Two belts in a therapy trainer's drive are tensioned by rollers, and each roller runs on a stud like this.

The stud stands on a 12 mm aluminium plate, whose face is the datum. The plate has a slot 9 mm wide, and the stud must be set anywhere along it and then stay put. The other side of the plate is free for a tool. The roller turns on two bearings, 12 x 28 x 8, which lie from 5 to 13 mm and from 19 to 27 mm above the plate. Its lower edge is 3 mm above the plate.

The belt's middle runs 12.5 mm up on one stud and 16 mm up on the other. Allow 500 N sideways from the belt. The space is closed and dry but sees some belt dust. At two in each trainer, that makes 600 a year.

A small round part with a thread and a groove, 600 a year, belongs on a bar lathe. Free-cutting steel is strong enough: 500 N at 16 mm height bends the 12 mm journal with 5.5 N m at its root, which is 35 MPa round the screw's thread. It is blackened against rust.

The foot is a 20 mm flange, 2 mm thick, which bridges the 9 mm slot with 5.5 mm on each side. An M6 thread, 14 mm deep, opens at the foot. One M6 x 25 screw from the plate's other side clamps the stud, and loosening it lets the stud slide. Its 10 mm head alone would catch the 9 mm slot by only 0.5 mm on each side, so a heavy washer, 17 mm across and 3 mm thick, goes under it. That leaves 10 mm of the screw in the stud's thread.

Above the flange a 16 mm shoulder lifts the first bearing to 5 mm. It touches only the inner ring, and the roller clears the flange by 1 mm. The journal passes through both bearings and carries a circlip groove right behind the second, at 27 mm. Journal and groove are turned first, then the foot.

CAD program (FreeCAD, mm):

```python
"""Idler stud. A screw clamps it over a slot of the plate.

z counts from the middle of the plate's thickness, so the face that the stud stands on is at z = 6.
"""

import FreeCAD as App
import Part
from FreeCAD import Vector

CHASSIS_T = 12
PITCH = {3: 0.5, 4: 0.7, 5: 0.8, 6: 1, 8: 1.25, 10: 1.5, 12: 1.75, 24: 1.5}


def drill(part, normal, points, d, depth):
    """Holes into a face, against its normal."""
    return part.cut([Part.makeCylinder(d / 2, depth, p, normal * -1) for p in points])


def tap(part, normal, points, d, depth):
    """Blind threads, drilled three pitches deeper."""
    part = drill(part, normal, points, d, depth)
    return drill(part, normal, points, round(d - PITCH[d] + 0.01, 1), depth + 3 * PITCH[d])


def turned(*points):
    """A half section of radii and heights, revolved about z."""
    half = [Vector(r, 0, z) for r, z in points]
    profile = Part.Face(Part.makePolygon(half + half[:1]))
    return profile.revolve(Vector(0, 0, 0), Vector(0, 0, 1), 360)


face = CHASSIS_T / 2
stud = turned((0, face), (10, face), (10, face + 2), (8, face + 2), (8, 11), (6, 11), (6, 33), (5.75, 33), (5.75, 34.1), (6, 34.1), (6, 35.5), (5.5, 36), (0, 36))
stud = tap(stud, Vector(0, 0, -1), [Vector(0, 0, face)], 6, 14)

result = stud
Part.show(result)
```
